A muscle sensor in a prosthetic socket reads well only while its contacts stay on the skin. Design the piece that keeps it pressed there.

The sensor's back is flat, 16 × 9 mm. When the hand is closed, a flat boss of the outer shell, 10 × 7 mm, stands parallel to it at a distance of 1.4 mm and over its middle. That is with the sensor's two lugs down on the rim of its pocket: it can lift from there, but go no deeper toward the skin. The skin moves a little as the muscle swells, so the push must be gentle and must follow. The piece must stay on the sensor when the shell is taken off. Expect body warmth and some sweat. Each hand has two sensors, so 200 pieces a year.

This is a soft spring for a 1.4 mm gap. A metal spring would need a seat and would press at a point; a foam block spreads its push over the whole boss.

I take 2 mm foam sheet. In the gap it is squeezed by 0.6 mm, or 30% of its thickness, so it still presses when the lugs are down on the rim, and it can give when the muscle swells and lifts the sensor. It follows the skin back only as far as the rim: if the skin draws in further, the contacts lose it.

The plan is 10 × 7 mm, equal to the boss. More area would hang free and press on nothing. The corners have a 1 mm radius, so they are less likely to peel. The pad is bonded to the sensor's back and stays there when the shell comes off.

It is a flat outline, so it is laser-cut from sheet with no tool to pay for. The actual push depends on the foam's grade and is to be checked on a wearer.

The model, in OpenSCAD:

```openscad
// Electrode pad. Squeezed between its electrode and a boss of the shell, it keeps the contacts on the skin.

$fn = 96;

ELECTRODE_PAD = [10, 7];
PAD = 2;

module electrode_pad_plan() {
    offset(r = 1) offset(delta = -1) square(ELECTRODE_PAD, center = true);
}

linear_extrude(PAD) electrode_pad_plan();
```
